In an outdoor 200 A load center, the service neutral needs a terminal on the neutral bar. The conductor is up to 4/0 copper or 250 kcmil compact aluminium, about 13.4 mm across. It comes from above, parallel to the bar, and the electrician clamps it from the front.

The bar is tinned aluminium, 12 mm wide and 20 mm deep. It has a 6.6 mm hole 12 mm from its upper end. An M6 screw comes through from behind and stands 8.5 mm proud of the bar's front face. Another screw head begins 24 mm below the hole. The terminal must not turn on the bar while the conductor is being clamped.

It carries up to 200 A continuously in damp outdoor air, −25 to 40 °C. An earthed sheet lies 57.5 mm in front of the bar; stay 12.7 mm clear of it. We need 60,000 a year.

The conductor and the bar run the same way, so bore and seat can share one section. I extrude it in aluminium, like the bar, saw it to 24 mm, then drill, tap and tin it. Tin keeps oxide out of the joint.

- **Seat:** a groove 12.4 mm wide and 2 mm deep straddles the bar, so clamping can't turn the lug. The contact face is 12 × 24 less the hole, 254 mm², or 200 / 254 = 0.8 A/mm².
- **Floor:** 11 mm thick and tapped M6. The 8.5 mm of screw ends 2.5 mm short of the conductor.
- **Bore:** 16.5 mm, so a 13.4 mm conductor enters easily.
- **Clamp:** an M16 set screw presses across nearly the whole bore. It has 11.5 mm of thread above the bore, and the 26 mm width leaves 5 mm of wall on each side.

The lug stands 39 mm above the bar, 18.5 mm from the earthed sheet.

CAD program (build123d, mm):

```python
"""Neutral lug."""

from build123d import *

BAR_W = 12
LUG_L = 24
LUG_FLOOR = 11
LUG_KEY = 2
NEUTRAL_LUG = dict(w=26, h=39, bore=16.5, screw=16, seat=BAR_W)


def lug(w, h, bore, screw, seat):
    """A set-screw lug; its groove straddles the bar, so that it can't turn."""
    with BuildPart() as part:
        with BuildSketch(Plane.XZ):
            with Locations((0, (h - LUG_KEY) / 2)):
                Rectangle(w, h + LUG_KEY)
            Rectangle(seat + 0.4, LUG_KEY, align=(Align.CENTER, Align.MAX), mode=Mode.SUBTRACT)
            fillet([v for v in vertices() if abs(v.Y) > 1], 0.8)
            with Locations((0, LUG_FLOOR + bore / 2)):
                Circle(bore / 2, mode=Mode.SUBTRACT)
        extrude(amount=LUG_L / 2, both=True)
        with Locations((0, 0, h)):
            Hole(screw / 2, h - LUG_FLOOR - bore / 2)
            Hole(3)
    return part.part


result = lug(**NEUTRAL_LUG)
```
